Someone may poke a wire through the side vents of our instrument, or a loose lead may drop onto its 3,400 V board. This part must stop both, and let a technician see the board. 500 a year.

Datum in mm: case centre, case front, bench. The board covers x ±150, y 24–188; its parts reach z 58. Five posts end at z 77 with M4 threads, at (±142, 32), (±142, 180) and (-22, 180). Vents lie beyond x ±178, at y 58–146, z 21–51. An insulated floor is at z 11, and frame legs stand at x ±158.5. The capacitor board begins at y 191.

Leads with 12 mm of room each come down at (-90, 179), (-68, 91), (118, 44), (114, 144), (138, 144), (-117, 146) and (-52, 179). Low-voltage plugs along the front edge, x -100 to 75, y 24–42, stay accessible. Air must pass round it.

A roof alone would leave the vents facing the board, so I bend the sheet down on both sides into a wide U. Clear polycarbonate V0 insulates, does not shatter, and shows the board. At 1.5 mm thick it is routed and bent hot over a form, with an inside radius of 3 mm, two thicknesses. A laser would char the edges, and carbon round the lead holes could let 3,400 V track.

The roof rests on the posts at z 77, 19 mm above the tallest part. The sides stand at x ±154 outside, which leaves 2.5 mm to the board and 4.5 mm to the frame. They reach down to z 12.5, well below the lowest vent, and stop 1.5 mm above the floor so that the posts alone set the height. Front and back stay open for air.

Seven 12 mm holes let each lead drop straight onto its tab. A notch 175 mm long and 18 mm deep in the front edge bares the low-voltage plugs, so they can be pulled without taking the roof off.

CAD program (build123d, mm):

```python
"""Guard."""

from build123d import *

SHEET = 1.5
FOOT_H = 9
FLOOR_Z = FOOT_H + SHEET
POST_H = 50
M4_FREE = 4.5
HV_T = 2
HV_STANDOFF = 16
PULSE, PULSE_SIZE = Pos(-150, 24, FOOT_H + HV_STANDOFF), (300, 164)
PULSE_POSTS = [(8, 8), (292, 8), (8, 156), (128, 156), (292, 156)]
PULSE_TABS = {"high": (60, 155), "low": (82, 67), "minus": (268, 20), "red": (264, 120), "black": (288, 120),
              "dump": (33, 122), "high 2": (98, 155)}  # the last two take the discharge resistor's leads
GUARD_T, GUARD_X, GUARD_GAP, GUARD_NOTCH, LEAD_HOLE = 1.5, 154, 2, ((50, 225), 18), 12  # a hole passes a lead's receptacle

top, (ends, deep) = PULSE.position.Z + HV_T + POST_H + GUARD_T, GUARD_NOTCH
with BuildPart() as guard:
    with BuildSketch(Plane.XZ.offset(-PULSE.position.Y)) as section:
        Rectangle(2 * GUARD_X, 2 * top)
        fillet(section.vertices(), 3 * GUARD_T)
        offset(amount=-GUARD_T, mode=Mode.SUBTRACT)
    extrude(amount=-PULSE_SIZE[1])
    split(bisect_by=Plane.XY.offset(FLOOR_Z + GUARD_GAP))
    with BuildSketch(Plane(PULSE * Pos(Z=HV_T + POST_H))):
        for points, d in ((PULSE_POSTS, M4_FREE), (list(PULSE_TABS.values()), LEAD_HOLE)):
            with Locations(points):
                Circle(d / 2)
        with Locations((ends[0], 0)):  # over the low-voltage connectors
            RectangleRounded(ends[1] - ends[0], 2 * deep, 3, align=(Align.MIN, Align.CENTER))
    extrude(amount=GUARD_T, mode=Mode.SUBTRACT)

result = guard.part
```
